This base plate carries a whole desktop bioprinter: 30 kg, which two people lift. Measure from the middle of the base's front edge, y rearward, heights from the plate's top.

- Feet, 8 tall: M6 studs at x ±299, y 36 and 356.
- Walls, 12 thick between solid corners, follow an outline of 650 x 392 that steps in to x ±295 between y 58 and 334. Their 2 mm lip hides the plate's edge.
- Two rail bearers, 22 wide, at x ±250, y 58 to 336, on 4 mm dowels at y 117 and 277.
- Two ball screw supports, on 4 mm dowels at x ±13, y 40 and 274.5.
- A motor, 56.4 square, at x 0, y 320 to 376, its axis 22 up. Its mounting plate, at y 310 to 320, stands on the top face 84 wide; between its feet, a part 58 wide reaches 7 below that face and needs guiding sideways.
- A power supply at x 115 to 230, y 90 to 305, which needs outside air.
- Smaller things on the top face, by their middles: four deck pillars at x ±118, y 47 and 345; a motor driver at x 72, y 239; an air regulator at x -85, y 141; an air filter at x -226, y 135; a controller board at x -77, y 299; a drag chain's post at x -218.6, y 206; a home switch, its screws about x -37.5, y 226.5; four earth lugs at x 215, y 320 to 362.

The underside must stay clear for the bench. We need 60 a year.

Rails and screw must stay true to each other, so one plate locates them all. I mill it from 6061, 10 mm thick: an M5 cap head sunk 5.5 mm from below still has 4.5 mm of metal under it. Eight reamed 4.02 mm holes take the dowels of bearers and supports.

The outline lies 2.2 mm inside the walls' faces, which leaves 0.2 mm of play behind the lip.

Half the motor is 28.2 mm and its axis is only 22 up, so it dips below the top face. A window of 58.2 x 74 lets it through, and guides the motor plate with 0.1 mm a side.

Ten pockets from below, 6 deep, leave a 4 mm skin and save about 1.4 kg. Their corners have a 10 mm radius, for a large cutter. Six slots, 56 x 7, let air in ahead of the supply.

The model, in CadQuery:

```python
"""Chassis. Here z counts from the bench: the plate's underside is at 8, and its top, from which the brief measures, at 18."""

from itertools import product as combine
import cadquery as cq


def pm(half, centre=0):
    """Two places, one each side of a centre."""
    return centre - half, centre + half


def spaced(count, pitch, centre=0):
    return tuple(centre + (k - (count - 1) / 2) * pitch for k in range(count))


def grid(*lists):
    """Every combination of the given coordinates."""
    return [*combine(*(v if isinstance(v, (tuple, list)) else [v] for v in lists))]


CLEARANCE = {3: 3.4, 4: 4.5, 5: 5.5}
CAP_HEAD = {3: 5.5, 4: 7, 5: 8.5}
SLIP = 0.02

base_half, base_depth = 325, 392
foot_height = 8
chassis_top = 18
thickness = chassis_top - foot_height
deck_half = 295
corner_r = 42
ear_end = 58
ear_r = 14
skirt = 2
seam = 0.2
middle = base_depth / 2
chassis_relief = 6
feet = grid(pm(299), pm(160, middle))
pillars = grid(pm(118), pm(149, middle))
usb_x = -77
y_rail_x = 250
y_rail_mid = 197
y_fixed = 263
y_tail = 45
y_motor_face = 320
y_plate_half = 29
y_sensor_at = (-28.5, 226.5)
supply_at, driver_at, regulator_at, filter_at = (172.5, 197.5), (72, 239), (-85, 141), (-226, 135)
earth_points = grid(215, spaced(4, 14, 341))  # a screw and a lug for each wire: supply, inlet, deck, rear wall (IEC 61010-1)
controller_at = (usb_x, 299)
controller_holes = grid(pm(29), (-76, 0, 66))
y_chain_at = (-207, 225)
tab_holes = (15, 23)
tab_face = 7.6
post_t = 8
front_wall_screws = grid((-240, -131, -63, 7, 37, 57, 100, 170, 240), 7)
rear_wall_screws = grid((*pm(45), *pm(135), *pm(260)), base_depth - 7)
side_wall_screws = grid(pm(deck_half - 7), spaced(3, 100, middle))
corner_screws = grid(pm(292), (*pm(181, middle), *pm(140, middle)))
deck_tie_screws = grid(pm(305), 16)  # reached at the bench's edge
bearer_screws = grid(pm(y_rail_x), spaced(4, 80, y_rail_mid))
bearer_dowels = grid(pm(y_rail_x), pm(80, y_rail_mid))
y_support_screws = grid(pm(21), (y_tail - 5, y_fixed + 8))
y_support_dowels = grid(pm(13), (y_tail - 5, y_fixed + 11.5))
y_plate_screws = grid(pm(36), y_motor_face - 5)
y_sensor_screws = grid(y_sensor_at[0] - 9, pm(6, y_sensor_at[1]))
supply_screws = grid(pm(25, supply_at[0]), pm(75, supply_at[1]))
driver_screws = grid(driver_at[0], pm(56, driver_at[1]))
regulator_screws = [(regulator_at[0] + k * 18, regulator_at[1] + k * 25) for k in (-1, 1)]
filter_screws = grid(filter_at[0] + 14, pm(8, filter_at[1]))
controller_posts = [(controller_at[0] + u, controller_at[1] + v) for u, v in controller_holes]
fixed_post = (y_chain_at[0] - tab_face - post_t / 2, y_chain_at[1] - sum(tab_holes) / 2)
fixed_post_screws = grid(fixed_post[0], pm(7.5, fixed_post[1]))


def base_plate(inset=0):
    """The base in plan: a rectangle with an ear at each corner, between which the uprights of the printer's moving gantry run."""
    quarter = [
        (base_half - inset, inset, corner_r - inset),
        (base_half - inset, ear_end - inset, ear_r - inset),
        (deck_half - inset, ear_end - inset, ear_r + inset),
    ]
    right = [(x, y) for x, y, r in quarter] + [(x, base_depth - y) for x, y, r in reversed(quarter)]
    outline = right + [(-x, y) for x, y in reversed(right)]
    plate = cq.Workplane("XY", origin=(0, 0, foot_height)).polyline(outline).close().extrude(thickness)
    for x, y, r in quarter:
        plate = (
            plate.edges("|Z")
            .filter(
                lambda e: abs(abs(e.Center().x) - x) < 0.01
                and abs(abs(e.Center().y - middle) - (middle - y)) < 0.01
            )
            .fillet(r)
        )
    return plate


def pocket(x, y, depth, r):
    """The body of a pocket from the underside, between limits in x and y, with rounded corners."""
    return (
        cq.Workplane("XY", origin=(sum(x) / 2, sum(y) / 2, foot_height))
        .rect(x[1] - x[0], y[1] - y[0])
        .extrude(depth)
        .edges("|Z")
        .fillet(r)
    )


chassis = base_plate(skirt + seam)
chassis = chassis.cut(pocket(pm(y_plate_half + 0.1), (y_motor_face - 16, 378), thickness, 3.5))  # locates the motor plate

reliefs = [((30, 104), (24, 168)), ((132, 232), (24, 108)), ((-104, -30), (24, 100)), ((-232, -132), (24, 100)), (pm(20), (58, 255)),
           ((48, 104), (308, 370)), ((132, 200), (286, 370)), ((-200, -116), (110, 330)), ((116, 232), (136, 259)), ((44, 104), (196, 282))]
for x, y in reliefs:
    chassis = chassis.cut(pocket(x, y, chassis_relief, 10))

chassis = chassis.pushPoints(grid(spaced(6, 14, 182), 66)).slot2D(56, 7, 90).cutBlind(thickness)  # air for the supply
chassis = chassis.pushPoints(feet).circle(6 / 2).cutBlind(thickness)
chassis = chassis.pushPoints(bearer_dowels + y_support_dowels).circle((4 + SLIP) / 2).cutBlind(thickness)

# clearance holes
for screws, d in (
    (front_wall_screws, 5),
    (rear_wall_screws, 5),
    (side_wall_screws, 5),
    (corner_screws, 4),
    (deck_tie_screws, 4),
):
    chassis = chassis.pushPoints(screws).circle(CLEARANCE[d] / 2).cutBlind(thickness)

# clearance holes, counterbored from the underside
for screws, d, sink in (
    (pillars, 4, 4.5),
    (bearer_screws, 5, 5.5),
    (y_support_screws, 5, 5.5),
    (y_plate_screws, 5, 5.5),
    (supply_screws, 4, 5),
    (fixed_post_screws, 3, thickness - 6.5),
):
    wide = CAP_HEAD[d] + (0.7 if d < 4 else 1)
    chassis = chassis.pushPoints(screws).circle(CLEARANCE[d] / 2).cutBlind(thickness)
    chassis = chassis.pushPoints(screws).circle(wide / 2).cutBlind(sink)

# tapped holes, at the thread's major diameter
for screws, d in (
    (y_sensor_screws, 2),
    (driver_screws, 4),
    (regulator_screws, 3),
    (filter_screws, 3),
    (earth_points, 4),
    (controller_posts, 3),
):
    chassis = chassis.pushPoints(screws).circle(d / 2).cutBlind(thickness)

result = chassis
```
